- Fixed half of a drone's camera suspension. It holds four rubber dampers and must come out for repair with a small screwdriver.
- Datum: midway between two frame bosses, on their downward faces. The bosses stand 14.6 mm left and right and take 1.7 mm screws from below.
- Front support: a window in the nose shell, 16.4 wide, with its sill 48.4 up and 67 forward. The middle 8.8 of the sill is notched away. Two ribs under the roof, 49.8 up and 61 to 63 forward, hold the mount down on the rest.
- Dampers have bodies 7.4 mm across, lie crosswise and snap into 4 mm eyes. Front pair: 59.3 forward, 40.6 up, eyes 18.5 either side. Rear pair: 10.8 forward, 6.5 up, eyes 10.6 either side.
- The bay's roof is 50.1 up. From 33 forward it slopes down to 30.5 up at 6.3 forward.
- A flat cable with a 10 mm plug passes between the bosses.
- Carries a 135 g gimbal, also through a parcel drop.
- 20,000 a year.

The four eyes must keep their places relative to each other, so one piece carries them all. Die casting in A380 gives that shape with thin walls at 20,000 a year. Only the eyes and screw holes are drilled.

A 1.4 mm web follows the bay's roof and back wall, 0.3 mm below the roof where that is level and about 2 mm below its slope, and leaves the rest of the bay to the gimbal. In front it ends in a tongue 16 mm wide that rests on the sill. Behind, two tabs lie against the bosses. The mount hooks in at the front and needs only two screws.

Between the tabs the web is cut away to an arch 16 to 17 mm wide, through which the cable and its plug pass.

The ears are drafted plates, about 1.3 mm thick at the eye, which is thin enough for a damper's neck. The front pair hangs from the roof web, the rear pair from the slope. The web's lower bend is placed by the rear dampers: beside the ears the web's face is 3.9 mm from the eye's axis, and a damper's body has a radius of 3.7 mm, which leaves 0.2 mm of air. With the bend 1 mm further forward the face would be at 3.2 mm and squeeze the rubber by 0.5 mm. The flank cuts and the tabs' roots are set to the same bend, so that the necks between legs and tabs stay 3.2 mm wide. Paint protects the surface.

The part in CadQuery (millimetres):

```python
"""Gimbal mount, in the aircraft's coordinates: forward is -y, up is +z, and the brief's datum lies at (0, -21.7, 31)."""

import math
import cadquery as cq

DRAFT = 1
TAB_AT, TAB_Z, TAB_T = (14.6, -21.7), 31, 1.4
FRONT_DAMPER = (-81, 71.6)
REAR_DAMPER = (-32.5, 37.5)
DAMPER_X = (11.3, 17.8)
EYELET_D = 4
TONGUE_W = 16
MOUNT_LINE = [(-92.2, 80.1), (-57.6, 80.1), (-32, 60.5), (-26.5, TAB_Z - TAB_T / 2), (-18.3, TAB_Z - TAB_T / 2)]  # middle of the web, seen from the side; its lower bend leaves the rear dampers 0.2 of air


def mirrored(half):
    """A whole outline from its half on +x."""
    return half + [(-x, y) for x, y in half[::-1]]


def across(points, half):
    """An outline in y and z, drawn to half on either side of the middle."""
    return cq.Workplane("YZ").polyline(points).close().extrude(half, both=True)


def along(points, y0, y1):
    """An outline in x and z, drawn from y0 to y1."""
    return cq.Workplane("XZ", origin=(0, y0, 0)).polyline(points).close().extrude(y0 - y1)


def strip(line, t):
    """The outline of a band of thickness t about a line."""
    points = [cq.Vector(y, z, 0) for y, z in line]
    ways = [(b - a).normalized() for a, b in zip(points, points[1:])]
    normals = [cq.Vector(-w.y, w.x, 0) for w in (ways[0], *ways, ways[-1])]
    steps = [(a + b) * (t / 2 / (1 + a.dot(b))) for a, b in zip(normals, normals[1:])]
    upper = [p + s for p, s in zip(points, steps)]
    lower = [p - s for p, s in zip(points, steps)]
    return [(p.x, p.y) for p in upper + lower[::-1]]


def ear(x, y, z_root, z_eye):
    """A drafted plate that hangs from z_root and ends round an eyelet; x is its middle."""
    tip = z_eye - 4
    lean = (z_root - z_eye) * 0.03
    side = (
        cq.Workplane("YZ", origin=(x, 0, 0))
        .polyline([(y - 4 - lean, z_root), (y + 4 + lean, z_root), (y + 4, tip), (y - 4, tip)])
        .close()
        .extrude(3, both=True)
        .edges("|X and <Z")
        .fillet(3.8)
    )
    root = 0.6 + (z_root - tip) * math.tan(math.radians(DRAFT))
    return side.intersect(along([(x - root, z_root), (x + root, z_root), (x + 0.6, tip - 0.1), (x - 0.6, tip - 0.1)], y - 9, y + 9))


EAR_X = (DAMPER_X[0] - 0.7, DAMPER_X[1] + 0.7)

# Lies along the roof and the back of the bay: a tongue in front, two tabs behind, four ears for the dampers.
front, half, (x, y) = FRONT_DAMPER[0], EAR_X[0] + 1.3, TAB_AT
plan = (
    cq.Workplane("XY", origin=(0, 0, 10))
    .polyline(mirrored([
        (TONGUE_W / 2, MOUNT_LINE[0][0]), (TONGUE_W / 2, front - 4.4),
        (EAR_X[1] + 0.9, front - 4.4), (EAR_X[1] + 0.9, front + 4.4),
        (half, front + 10), (half + 1, front + 12), (half + 1, -25.5),
        (x + 3.1, -25), (x + 3.1, y + 3.1), (x - 3.1, y + 3.1), (x - 3.1, -22.5), (7, -24.5),
    ]))
    .close()
    .extrude(80)
    .edges("|Z and <Y")
    .fillet(1)
    .edges("|Z and >Y")
    .fillet(2.9)
)
mount = across(strip(MOUNT_LINE, TAB_T), 30).intersect(plan)

# What is taken from the sides of the mount's web, with draft.
low = MOUNT_LINE[-1][1]
flank = along([(half, 82), (half + 0.7, low - 2), (30, low - 2), (30, 82)], front + 10, -25.5)
mount = mount.cut(flank).cut(flank.mirror("YZ"))

# Between the mount's two legs; the flat cable passes here.
arch = along(mirrored([(8.6, 25), (8, 47)]), -36, -10).edges("|Y and >Z").fillet(2)
mount = mount.cut(arch)

# The ears; the rear ones end at the middle of the web.
below = across([*MOUNT_LINE, (MOUNT_LINE[-1][0], -40), (MOUNT_LINE[0][0], -40)], 80)
front_ear = ear(EAR_X[1], front, MOUNT_LINE[0][1], FRONT_DAMPER[1])
rear_ear = ear(EAR_X[0], REAR_DAMPER[0], 68, REAR_DAMPER[1]).intersect(below)
for plate in (front_ear, rear_ear):
    mount = mount.union(plate).union(plate.mirror("YZ"))

# The holes, at their finished size.
eyelets = cq.Workplane("YZ").pushPoints([REAR_DAMPER, FRONT_DAMPER]).circle(EYELET_D / 2).extrude(30, both=True)
tab_holes = (
    cq.Workplane("XY", origin=(0, 0, TAB_Z))
    .pushPoints([(s * TAB_AT[0], TAB_AT[1]) for s in (1, -1)])
    .circle(1)
    .extrude(2, both=True)
)

result = mount.cut(eyelets).cut(tab_holes)
```
